- Moves about 115 l/min of pool water along a duct, as the pump and the thruster of a cleaning robot.
- Datum: shaft axis; z = 0 at the shaft's shoulder washer, z outward with the flow.
- Shaft: 4 mm with a flat, 3.5 mm across it. A washer of 9 mm bears on each end of the hub; a lock nut clamps them. The hub fills z = 0 to 14.
- Duct: bore radius 26.4 mm at z = 0, 26.2 at z = 14.
- 3,000 rpm in one direction, clockwise seen from +z toward the motor; 0.06 N m steady, 0.15 N m at peak.
- Chlorinated water with fine sand.
- 80,000 a year.

The speed and flow set the pitch. At 50 turns a second a pitch of 32 mm advances 1.6 m/s; over the ring between hub and tips, 18.5 cm², that would be 178 l/min without slip. The 115 l/min asked for allows a slip of about a third.

Four blades, 1.8 mm thick along the axis and so about 1.5 mm square to their faces at the hub, widen toward the tip. They don't overlap seen along the axis, so a two-plate injection mould can part along their edges with no slides. The tips run at radius 25 and clear the duct by about 1.5 mm, enough for sand to pass.

The hub is a 12 mm barrel. Its D-shaped bore keeps the flat along all 14 mm: the peak torque presses with about 170 N on 14 x 1.3 mm, a mean of 9 MPa. Glass-filled PP takes that, doesn't swell in water and keeps the blades stiff.

CAD program (CadQuery, mm):

```python
"""Propeller."""

import math
import cadquery as cq

shaft_d = 5
shaft_end_d = 4
shaft_flat = 3.5
prop_hub = 14
prop_hub_d = 12
prop_d = 50
prop_blades = 4
prop_pitch = 32
blade_t = 1.8


def slope(degrees):
    return math.tan(math.radians(degrees))


def post(plane, d, height, draft=0.75):
    """A round post, d across at its foot, that narrows toward the top."""
    return (
        cq.Workplane(plane)
        .polyline([(0, 0), (d / 2, 0), (d / 2 - height * slope(draft), height), (0, height)])
        .close()
        .revolve(360, (0, 0, 0), (0, 1, 0))
    )


def blade(under, over):
    """A blade of even pitch, between two heights from its middle surface."""
    sections = []
    for r in (4.5, 10, 15, 20, 26):
        angle, half = math.atan(prop_pitch / (2 * math.pi * max(r, 6))), 3 + 0.275 * r
        run, rise = half * math.cos(angle), half * math.sin(angle)
        low, high = prop_hub / 2 - rise, prop_hub / 2 + rise
        points = [(r, -run, low + under), (r, run, high + under), (r, run, high + over), (r, -run, low + over)]
        sections.append(cq.Wire.makePolygon([cq.Vector(*p) for p in points], close=True))
    return cq.Workplane(obj=cq.Solid.makeLoft(sections))


def make_propeller():
    r = prop_hub_d / 2
    # upright plane midway between two blades
    between = cq.Workplane("XZ").transformed(rotate=(0, 180 / prop_blades, 0)).plane

    # barrel hub
    propeller = (
        cq.Workplane(between)
        .moveTo(r - 0.3, 0)
        .threePointArc((r, prop_hub / 2), (r - 0.3, prop_hub))
        .lineTo(0, prop_hub)
        .lineTo(0, 0)
        .close()
        .revolve(360, (0, 0, 0), (0, 1, 0))
    )

    trimmed = blade(-blade_t / 2, blade_t / 2).intersect(post(between, prop_d, prop_hub, 1))
    for i in range(prop_blades):
        propeller = propeller.union(trimmed.rotate((0, 0, 0), (0, 0, 1), i * 360 / prop_blades))

    bore = (
        cq.Workplane("XY")
        .circle(shaft_end_d / 2 + 0.05)
        .extrude(prop_hub)
        .cut(
            cq.Workplane("XY")
            .center(shaft_flat - shaft_end_d / 2 + 1.05, 0)
            .rect(2, shaft_d)
            .extrude(prop_hub)
        )
    )
    return propeller.cut(bore)


result = make_propeller()
```
